Needed: 200 a year, two per platform. A horizontal servo cylinder swivels on two vertical pins; this part holds the lower pin's bearing on top of a frame member.

Datum: the pin's axis where it meets the member's top. The member is 80 wide, with slots for M6 nuts 20 each side of the axis, running along its length. A yoke straddles the member, and its legs stand 80 apart inside, so stay between them.

The bearing is a bought flanged bush, 12 x 14 x 7 long, its flange Ø20 x 1. The cylinder's body, 60 square, rests on that flange with its underside 7 above the member, and swings ±10°. The pin reaches 6.5 below the body, the last 1.2 of it chamfered. Half the cylinder's peak thrust comes here: 3,225 N, horizontal, along the member. Dry indoor use.

With the body 7 above the member and a 1 mm bush flange, the plate can only be 6 thick. That suits the bush, whose remaining 6 mm fill the plate. Above its chamfer the pin bears on 4.3 of it: 3,225 / (12 x 4.3) = 62.5 MPa, under the 140 MPa or so that a PTFE-lined steel bush takes in slow swings.

Only 1 mm is left between plate and swinging body, so no screw head may stand proud. Four countersunk M6 sit over the two slots, at ±20 and ±30 from the pin. Their countersinks are 3.4 deep, a little over half the plate.

The outline is 76 x 90 with R8 corners. The 76 leaves 2 on each side to the yoke's legs. Mild steel is enough for a flat plate held at four points. It is laser cut, countersunk, and reamed to Ø14 for the bush, with the bush's seat masked from the powder coat.

The part in build123d (millimetres):

```python
"""Swivel plate."""

from build123d import *

CLEAR = {3: 3.4, 4: 4.5, 5: 5.5, 6: 6.6, 8: 9, 20: 20.5}
SUNK_HEAD = {5: (11.2, 3), 6: (13.44, 4)}  # ISO 10642: head, key
CELL = 40
PLATE_R = 8
BUSH_D = 14
YOKE_T = 6
SWIVEL_PLATE_W, SWIVEL_PLATE_L, SWIVEL_PLATE_HOLES = 76, 90, 60


def grid(w, h):
    return [(-w / 2, -h / 2), (w / 2, -h / 2), (w / 2, h / 2), (-w / 2, h / 2)]


SWIVEL_PLATE_BOLTS = grid(CELL, SWIVEL_PLATE_HOLES)

with BuildPart() as plate:
    with BuildSketch():
        RectangleRounded(SWIVEL_PLATE_W, SWIVEL_PLATE_L, PLATE_R)
        Circle(BUSH_D / 2, mode=Mode.SUBTRACT)
    extrude(amount=YOKE_T)
    with Locations(*[(x, y, YOKE_T) for x, y in SWIVEL_PLATE_BOLTS]):
        CounterSinkHole(CLEAR[6] / 2, SUNK_HEAD[6][0] / 2, counter_sink_angle=90)

result = plate.part
```
